This is the middle of three telescoping members in a spectacle side arm. Distances are from the hinge axis with the arm pushed in.

It slides in a tube of 2.6 mm bore, whose mouth narrows to 2.26 mm from 55.5 mm on, and rests against a spigot that ends at 7.5 mm. It must move out 34 mm, stop on that narrowing, and keep enough length inside to stay straight. A split friction sleeve, 7 mm long and 0.08 mm thick, rubs in the bore and has to travel with it.

Inside it slides a 1.4 mm rod with 1.75 mm collars. The foremost ends at 22 mm, and it too must stop after 34 mm. The rod's plastic tip rests on this part's end at 57 mm.

Worst load: 1 N sideways at the tip, 83 mm beyond the outer tube's mouth when everything is drawn out. It is exposed to sweat. Annual need: 400,000.

I start from the rod: its 1.75 mm collars need a 1.8 mm bore, and a 0.2 mm wall makes the outside 2.2 mm, a running fit in the 2.26 mm mouth. The material is hard-drawn stainless 304 tube. Drawn out, it bends to 83 / 0.577 = 144 MPa, well within its strength.

It is 49.5 mm long, from the spigot at 7.5 to the tip at 57. Three collars, 0.4 mm long and 2.55 mm across, are upset on the inner end and run in the bore with 0.05 mm of play. The first two stand 7 mm apart and trap the friction sleeve. The third ends 14 mm from the inner end, and meets the outer tube's mouth after 34 mm. Those 14 mm stay inside and keep the stage straight.

Its own last millimetre is swaged to a 1.46 mm bore, which guides the rod and stops its collars. Collars and mouth are formed once the sleeve and the rod are in place.

The model, in FreeCAD:

```python
"""Stage tube, along z from its inner end, which lies 7.5 mm from the hinge axis."""

import FreeCAD as App
import Part
from FreeCAD import Vector

LUG_L = 4.5
TUBE_L = 52
TUBE_WALL = 0.2
MOUTH_L = 1
SWAGE = 0.17
SPIGOT_L = 3
STAGE_D = 2.2
STAGE_OUT = 0.5
TRAVEL = 34
SHOE_L = 7
COLLAR_L, COLLAR_PLAY = 0.4, 0.05  # on each stage, two collars trap the shoe and a third stops at the swaged mouth; all run in the bore
TUBE_END = LUG_L + TUBE_L
STAGE_START, STAGE_END = LUG_L + SPIGOT_L, TUBE_END + STAGE_OUT
TAIL_L = TUBE_END - MOUTH_L - TRAVEL - STAGE_START
SHOE_END = COLLAR_L + SHOE_L


def swaged_tube(outside, length, swaged):
    """Along z, its mouth swaged down to a running fit on the rod inside."""
    r, neck = outside / 2, SWAGE * swaged
    wall = [(r, 0), (r, length - MOUTH_L), (r - neck, length - MOUTH_L + SWAGE / 2), (r - neck, length)]
    bore = [(x - TUBE_WALL, z) for x, z in wall[::-1]]
    points = [Vector(x, 0, z) for x, z in wall + bore]
    profile = Part.Face(Part.makePolygon(points + points[:1]))
    return profile.revolve(Vector(0, 0, 0), Vector(0, 0, 1), 360)


def collars(d):
    """On the tail of a stage that is d across and starts at z = 0."""
    rings = []
    for z in (0, SHOE_END, TAIL_L - COLLAR_L):
        base = Vector(0, 0, z)
        ring = Part.makeCylinder(d / 2 + TUBE_WALL - COLLAR_PLAY / 2, COLLAR_L, base)
        rings.append(ring.cut(Part.makeCylinder(d / 2, COLLAR_L, base)))
    return rings


swaged = True

stage = swaged_tube(STAGE_D, STAGE_END - STAGE_START, swaged)
if swaged:
    stage = stage.multiFuse(collars(STAGE_D)).removeSplitter()

result = stage
Part.show(result)
```
